Please design the piece that stops a pivot shaft from sliding out of its bearings. The shaft is 24.8 mm in diameter and ends flush with the place where your piece sits, square to the axis, with a 1 mm chamfer. An M8 screw with a 14 mm head goes into the middle of its end.

Around the shaft lies the flange of a plastic bush, 33 mm outside and 25 mm inside with a 0.5 mm chamfer at the bore. It stays 0.3 mm short of your piece, and rubs on it when someone pulls the column forward, with up to 300 N. It turns with the shaft, half a turn at a time. The back of the stand is open, and people brush past it. Spilled buffer reaches it. One per stand, 100 a year.

A bought washer would be the first choice, but a large M8 washer is 24 mm across and would slip through the 25 mm bore of the bush, and an extra-large one, at 28 mm, would overlap the flange by only 1 mm outside its chamfer. So I turn one from 316L bar, 32 mm in diameter, just inside the bush's 33 mm flange. It overlaps the flange by 3 mm all round outside the chamfer; 300 N over that ring of 273 mm² is 1.1 MPa, easy on the plastic.

At 3 mm thick it stays flat under the screw, which clamps it hard against the end of the shaft. The 0.3 mm of end play is then set by the shaft's length and doesn't depend on how tight the screw is. The hole is 8.4 mm for the M8 screw. The outer edge has a 1 mm chamfer on the open side, where a sleeve could catch. The face that rubs is left flat.

The model, in CadQuery:

```python
"""Retaining washer."""

import cadquery as cq

RETAINER_D = 32
RETAINER_T = 3

result = (
    cq.Workplane("XY")
    .circle(RETAINER_D / 2)
    .extrude(RETAINER_T)
    .faces(">Z")
    .edges()
    .chamfer(1)
    .cut(cq.Workplane("XY").circle(8.4 / 2).extrude(RETAINER_T))
)
```
